The right end of a robot's cleaning head holds three drives' parts. From the mop's axis: (back, up); y runs outward from the frame's end.
- Frame: screws at y −7, seats (−54, 42) and (12, 33).
- Mop spindle: 5 mm, two 5 × 11 × 5 bearings; 6 mm belt centred at y 10, pull 30 N, stalled 79 N.
- Mop motor: (−18, 43.4), inside; boss 10 mm, two M2.5 threads on a radius of 11. Belt tension needs 0.3 mm either way.
- Brush's idle end: (−47, 7.5), soft cap 14.9 mm across, y −7 to 0. The owner pulls it out downward.
- Side brush motor: 12 × 10 × 24 mm, upright, top leaning 3° back; its lower face at (−62, −3.5), y 9.5; its plug needs a 7.6 mm hole. The brush's hub, 10 mm across, turns 3 mm below that face.
- Wringer's end: 10.4 × 12.5 mm, from (9, 5).
- End cap: outside from (−77, −13) to (25, 62), corners rounded, 2.2 mm thick; edge at y 5, inner face y 17.8, screws (−62, 46) and (12, 46). These and the frame's are 2.9 mm tapping screws.
- Damp, hairy. 30,000 yearly.

Belt tension depends on the distance between motor and spindle, so one moulded plate carries both. It is PC-ABS, 2.4 mm thick, with a rim 7 mm deep that keeps it flat.

The spindle's housing stands out on both sides of the plate. Each bearing has its own 5 mm seat, with a 2 mm shoulder between them. The belt pulls 7.5 mm outside the outer bearing, which takes 30 × 14.5/7 = 62 N. With the housing only inside the plate, the belt would lie further from that bearing and load it more.

The motor's hole is 10.6 mm for a 10 mm boss: that is the 0.3 mm for tensioning.

The brush's cap snaps into a ring of 15 mm that is open 14.2 mm below. The soft cap squeezes through by 0.7 mm, so no tool is needed.

A leaning pocket, 12.3 × 24.3 mm, holds the side brush's motor. A solid floor behind this motor would be 4.5 mm thick, nearly twice the plate, so it would sink and cool slowly. It is hollowed by 2.1 mm from the motor's side, to the plate's own 2.4 mm, but for two upright ribs in its middle, 1.5 mm wide and 3 mm apart, on which the motor rests. Together they span 6 mm, and the flat on the motor's round can is 6.6 mm wide; ribs at the pocket's sides would miss it. Two ears reach inward to the frame's screws.

CAD program (CadQuery, mm):

```python
"""Right plate.

x runs back from the robot's wheel axle, y to its right from its middle, z up from the floor.
The brief's datum, the mop's axis at the frame's end, lies at (-106, 98, 42).
"""

import math
import cadquery as cq

WALL = 2.4
DRAFT = 0.6
CLEAR = 3.2
HEAD_FRONT = -183
HEAD_REAR = -81
HEAD_BOTTOM = 29
HEAD_TOP = 104
HEAD_EDGE = 20
HEAD_SEAM = 103
MOUTH = 46
PLATE_Y = 98
BRUSH, MOP = (-153, 49.5), (-106, 42)  # axes of brush and mop, as (x, z)
SIDE_LEAN, SIDE_HUB_Z = 3, 32  # the side brush's axis stands upright when the head is tipped to vacuum
MOP_MOTOR = (-124, 85.4)
SIDE_BRUSH = (-168, 107.5)
EARS, EAR_Y = [(-160, 84), (-94, 75)], 91  # x and level of the end plates' ears
CAP_SCREWS = [(-168, 88), (-94, 88)]


def polar(centre, radius, degrees):
    return centre[0] + radius * math.cos(math.radians(degrees)), centre[1] + radius * math.sin(math.radians(degrees))


def lean(height, degrees=DRAFT):
    return height * math.tan(math.radians(degrees))


def section(at):
    """A workplane across y, with (x, z) as its coordinates."""
    return cq.Workplane("XZ", origin=(0, at, 0))


def block(u0, u1, v0, v1, start, end, taper=DRAFT, grow=0):
    """A rectangle extruded along y from start to end, narrowing by the draft angle."""
    return (
        section(start)
        .center((u0 + u1) / 2, (v0 + v1) / 2)
        .rect(u1 - u0 + 2 * grow, v1 - v0 + 2 * grow)
        .extrude(start - end, taper=taper)
    )


def bore(centres, d, mouth, floor):
    return section(mouth).pushPoints(centres).circle(d / 2).extrude(mouth - floor)


def cone(centre, mouth, floor, d_mouth, d_floor):
    return cq.Workplane(
        obj=cq.Solid.makeCone(
            d_mouth / 2,
            d_floor / 2,
            abs(floor - mouth),
            cq.Vector(centre[0], mouth, centre[1]),
            cq.Vector(0, math.copysign(1, floor - mouth), 0),
        )
    )


def boss(centre, d, start, end, taper):
    """A disc extruded along y from start to end, narrowing by the draft angle."""
    return cone(centre, start, end, d, d - 2 * lean(abs(end - start), taper))


def bearing_seat(body, centre, d, mouth, floor, taper):
    body = body.cut(boss(centre, d + lean(abs(floor - mouth), taper), mouth, floor, taper))
    return body.cut(cone(centre, mouth, mouth + math.copysign(0.4, floor - mouth), d + 0.8, d))


def head_section(inset, start, end, taper=DRAFT):
    front, rear, bottom, top = HEAD_FRONT + inset, HEAD_REAR - inset, HEAD_BOTTOM + inset, HEAD_TOP - inset
    corners = [(front, bottom), (rear, bottom), (rear, top), (front + lean(top - bottom), top)]
    outline = (
        cq.Sketch()
        .polygon(corners + corners[:1])
        .vertices(">Y")
        .fillet(HEAD_EDGE - inset)
        .reset()
        .vertices(">X and <Y")
        .fillet(16 - inset)
        .reset()
        .vertices("<X")
        .fillet(14 - inset)
        .reset()
    )
    return section(start).placeSketch(outline).extrude(start - end, taper=taper)


WRINGER_HOLE = [(-86.1, 46.5), (-93.4, 48), (-93.4, 53.8), (-97.3, 57.6), (-97.3, 59.8), (-86.1, 59.8)]
MOP_MOTOR_SCREWS = [polar(MOP_MOTOR, 11, angle) for angle in (20, 200)]
SIDE_MOTOR_Z, SIDE_LEAD = 38.5, (-170, 79)

x, y = SIDE_BRUSH
outside = PLATE_Y + WALL

# plate with its rim
plate = head_section(WALL, PLATE_Y, HEAD_SEAM + 2, 1)
plate = plate.cut(head_section(WALL + 1.7, HEAD_SEAM + 2, outside, 1))

# lip along the head's front and bottom
lip_end = HEAD_SEAM - 0.2
lip = (
    head_section(0, PLATE_Y, lip_end)
    .cut(head_section(WALL + 0.6 - lean(lip_end - PLATE_Y), lip_end, PLATE_Y))
    .intersect(block(-190, -91.3, 20, MOUTH - 0.2, PLATE_Y, lip_end))
)
plate = plate.union(lip)

# ears
for ear_x, level in EARS:
    plate = plate.union(
        block(ear_x - 4, ear_x + 4, level, level + WALL, PLATE_Y, EAR_Y - 4.5, grow=lean(PLATE_Y - EAR_Y - 3))
    )
    plate = plate.cut(cq.Workplane("XY", origin=(ear_x, EAR_Y, level - 1)).circle(CLEAR / 2).extrude(WALL + 2))

# spindle housing
plate = plate.union(boss(MOP, 14.4, PLATE_Y, 91, 1))
plate = plate.union(boss(MOP, 15.6, outside, 103, 2))
plate = bearing_seat(plate, MOP, 11, 91, 96, DRAFT)
plate = bearing_seat(plate, MOP, 11, 103, 98, DRAFT)
plate = plate.cut(bore([MOP], 9, 91, 103))

# motor seat and holes for the cap's screws
plate = plate.cut(bore([MOP_MOTOR], 10.6, PLATE_Y, outside))  # 0.3 of play each way sets the belt's tension
plate = plate.cut(bore(MOP_MOTOR_SCREWS, 3.1, PLATE_Y, outside))
plate = plate.cut(bore(CAP_SCREWS, CLEAR, PLATE_Y, outside))

# clip for the brush roll's bearing cap
clip_end = 92.5
spread = lean(PLATE_Y - clip_end, 1)
clip = (
    boss(BRUSH, 18.4, PLATE_Y, clip_end, 1)
    .cut(boss(BRUSH, 15 + 2 * spread, clip_end, PLATE_Y, 1))
    .cut(block(BRUSH[0] - 7.1, BRUSH[0] + 7.1, 30, BRUSH[1], clip_end, PLATE_Y, 1, spread))
)
plate = plate.union(clip)

plate = plate.cut(section(PLATE_Y).polyline(WRINGER_HOLE).close().extrude(PLATE_Y - outside))


def leaning(u0, u1, low, high, start, end):
    """A drafted block in line with the side brush's axis."""
    angle = math.radians(SIDE_LEAN)
    tilted = cq.Plane(origin=(x, start, SIDE_HUB_Z), xDir=(math.cos(angle), 0, -math.sin(angle)), normal=(0, -1, 0))
    return (
        cq.Workplane(tilted)
        .center((u0 + u1) / 2, SIDE_MOTOR_Z - SIDE_HUB_Z + (low + high) / 2)
        .rect(u1 - u0, high - low)
        .extrude(start - end, taper=DRAFT)
    )


# pocket for the side brush's motor
plate = plate.union(leaning(-7.8, 7.8, -1.8, 26, outside, y + 3))
plate = plate.cut(leaning(-6.15, 6.15, -0.1, 24.2, y + 3, outside))
# two ribs, on which the flat of the motor's can rests
plate = plate.union(leaning(-3, -1.5, -1, 25, outside, y - 5))
plate = plate.union(leaning(1.5, 3, -1, 25, outside, y - 5))
plate = plate.cut(leaning(-2.6, 2.6, -3, 27, y + 3, y - 2.6))
plate = plate.cut(block(x - 5.7, x + 5.7, 20, 36, 106, y - 5.5))
plate = plate.cut(bore([SIDE_LEAD], 7.6, PLATE_Y, outside))  # passes the plug

result = plate
```
